- Holds the undriven end of a lunar rover's folding boarding step, which turns through 95°.
- Datum: the hinge axis and the bracket's mid-plane; x runs toward the vehicle, z up.
- A bronze bush, 22 mm outside and 19.6 mm long, is pressed in on the axis.
- The frame's front beam has its face at x 100, from z −125 to −45. M8 screws come forward through its 5 mm wall on the mid-plane, at z −105 and −65.
- On one side the step's plate turns 10 mm from the mid-plane. A 16 mm stop pin on the beam, at z −58, begins 9 mm from it.
- Worst load, with a person on the lowered step: 3.1 kN forward and 400 N down.
- Dust, −170 to +120 °C.
- Two a year.

The hinge stands ahead of and above its screws, so the bracket is a flat arm that reaches down onto the beam. I mill it from 7075-T6 plate, with the outline, bore and threaded edge as the only features.

It is 15 mm thick. That leaves 1.5 mm to the stop pin and 2.5 mm to the moving step, and 3.5 mm of metal on each side of the M8 threads in its rear edge.

The hub has a 26 mm radius round the 22 mm bore, so 15 mm of wall remains. Under 3.1 kN that is 3,100 / (2 × 15 × 15) = 7 MPa.

The screws matter more. The pull tips the bracket about its lower edge at z −122 and loads the upper screw with about 6.7 kN, which an M8 holds. The rear face therefore covers nearly the whole height of the beam.

The model, in build123d:

```python
"""Step idle bracket, drawn flat: x runs toward the vehicle and y up, from the hinge axis. z = 0 is the face away from the step's plate, 7.5 mm from the mid-plane."""

from types import SimpleNamespace as Sizes
from build123d import *

X = Vector(1, 0, 0)
Z = Vector(0, 0, 1)
DOWN = (Align.CENTER, Align.CENTER, Align.MAX)
HERE = Location()
PITCH = {3: 0.5, 4: 0.7, 5: 0.8, 6: 1, 8: 1.25, 10: 1.5, 12: 1.75, 16: 2, 20: 2.5}
CLEAR = {3: 3.4, 4: 4.5, 5: 5.5, 6: 6.6, 8: 9, 10: 11, 12: 13.5}


def seat(at, out):
    """Where a hole begins: z points out of the work."""
    return Plane(at, z_dir=out).location


def circle_of(diameter, count, z, start=0, flip=False):
    """Seats on a bolt circle."""
    return [Rot(0, 0, start + 360 * k / count) * Pos(diameter / 2, 0, z) * Rot(180 * flip, 0, 0) for k in range(count)]


DEEP_BOX = 80
FRAME_FRONT = -690
FRAME_Z = 345
FLOOR_Z = FRAME_Z + DEEP_BOX
STEP_PIVOT = Vector(-790, 0, 470)
LINK_T = 15
WEB = 12
SLIP = 0.04
PORT_Z = 9
BOARD_GAP = 10
JOINT_TAIL = Sizes(cover=95, brake=84, disc=46, brake_l=18, pcd=60, m=3, length=60, floor=6, lead_room=8)


def drive_size(screws=12, extra=0, tail=JOINT_TAIL, **given):
    """A drive's sizes, with the levels of its stator, web, brake and cover."""
    s = Sizes(screws=screws, extra=extra, tail=tail, **given)
    s.stack_z = s.low - 6 - s.stack
    s.heel_z = s.low - s.in_screw + {3: 4, 4: 5, 5: 7}[s.in_m]  # where the rotor shaft's screws bear
    s.web_z = min(s.stack_z - s.wind - 1.5, s.heel_z - s.in_m - tail.lead_room)
    s.back_z = s.web_z - WEB
    s.brake_z = s.back_z - tail.brake_l
    s.board_z = s.brake_z - BOARD_GAP
    s.end_z = s.back_z - tail.length
    s.port_z = s.end_z + tail.floor + PORT_Z
    s.thread_l = s.screw - s.ft - LINK_T - extra + 4 * PITCH[s.m] + 1
    return s


MEDIUM = drive_size(name="Medium", ratio=160, rated=137, peak=372, od=147, ft=11, pcd=132, m=5, screw=35, pilot=115, body=115, depth=32.5, out_z=25, low=-39.5, bore=36, collar=49,
                    out_d=97, out_pcd=72, out_m=5, in_d=54, in_pcd=45, in_m=4, in_screw=30, motor=100, stack=15, wind=6, gap_d=76, rotor=62, rim=2.5)
BUSH_D = 22
STEP_BRACKET_Z = (365, 405)


def flange_seats(s, z):
    return circle_of(s.pcd, s.screws, z, 180 / s.screws)


class Bow(Vector):
    """A point that an outline passes in an arc."""


def outline(points):
    """The flat face inside these points."""
    ring, edges, k = [p if isinstance(p, Vector) else Vector(p) for p in (*points, points[0])], [], 0
    while k < len(points):
        step = 2 if isinstance(ring[k + 1], Bow) else 1
        edges.append(Edge.make_three_point_arc(*ring[k:k + 3]) if step == 2 else Edge.make_line(*ring[k:k + 2]))
        k += step
    return Face(Wire(edges))


def plate(points, thickness, way=Z):
    """Adds a flat piece of that outline."""
    extrude(outline(points), amount=thickness, dir=way)


def drill(seats, d, depth=14):
    """Cuts a hole under each seat."""
    with Locations(*seats):
        Cylinder(d / 2, depth, align=DOWN, mode=Mode.SUBTRACT)


def drive_holes(s):
    """Cuts the bore and the screw holes of a drive in the plate under z = 0."""
    drill([HERE], s.pilot + SLIP, LINK_T)
    drill(flange_seats(s, 0), CLEAR[s.m], LINK_T)


driven = False

r, back = MEDIUM.od / 2 if driven else 26, FRAME_FRONT - STEP_PIVOT.X
low, high = FRAME_Z + 3 - STEP_PIVOT.Z, FLOOR_Z - STEP_PIVOT.Z
around = [Vector(r, 0, -LINK_T).rotate(Axis.Z, a) for a in (30, 135, 235)]
with BuildPart() as bracket:
    plate([(back, low, -LINK_T), (back, high, -LINK_T), around[0], Bow(*around[1]), around[2], (back - 40, low, -LINK_T)], LINK_T)
    drive_holes(MEDIUM) if driven else drill([HERE], BUSH_D, LINK_T)
    drill([seat((back, z - STEP_PIVOT.Z, -LINK_T / 2), X) for z in STEP_BRACKET_Z], 8, 22)

result = bracket.part
```
